1,800 a year of a small cap that holds a crawler's wheel on its axle.

The wheel slides on a square axle, 13.6 mm across the corners. Datum is the wheel's outer face, flat from 14.5 mm diameter outward to at least 26. The axle ends 8 mm beyond this face and has an M6 thread in its end. One M6 button-head screw, with a head of 10.5 mm, has to clamp the wheel through your part with about 3 kN.

Crews take the wheels off on site with wet gloves, often. The cap also leads the way past pipe joints on the narrowest set-up, so keep it within 15 mm of the wheel's face. It lives in sewage.

The clamping force must go into the wheel, never into the axle's end. So the cap is a cup: 8.5 mm deep over an axle that stands out 8 mm, which leaves 0.5 mm free.

Inside it is 14.5 mm, clear of the axle's corners. Outside it is 24 mm, so its rim lies wholly on the wheel's flat face. The floor is 2.5 mm thick with a 6.6 mm hole. Under the screw's head, 3 kN shears it with 3,000 / (π x 10.5 x 2.5) = 36 MPa.

The whole cap is 11 mm high, and a 2 mm chamfer on the outer edge lets it slide past joints. I turn it from stainless 303 bar, then tumble and passivate it. Stainless keeps the seat under the screw head sound when the wheel is changed often, and has no coat to wear off.

CAD program (build123d, mm):

```python
"""Hub cap."""

from build123d import *

def outline(plane, *corners):
    """A polygon; a third number rounds its corner."""
    if sum(a[0] * b[1] - a[1] * b[0] for a, b in zip(corners, corners[1:] + corners[:1])) < 0:
        corners = corners[::-1]
    with BuildSketch(plane) as sketch:
        Polygon(*[c[:2] for c in corners], align=None)
        for c in corners:
            if len(c) > 2:
                fillet(sketch.vertices().sort_by_distance(c[:2])[0], c[2])
    return sketch.sketch


def section(*corners):
    """Half the section of a turned piece, as (radius, z)."""
    return outline(Plane.XZ, *corners)


with BuildPart() as cap:
    revolve(section((7.25, 0), (12, 0), (12, 9), (10, 11), (3.3, 11), (3.3, 8.5), (7.25, 8.5)), Axis.Z)

result = cap.part
```
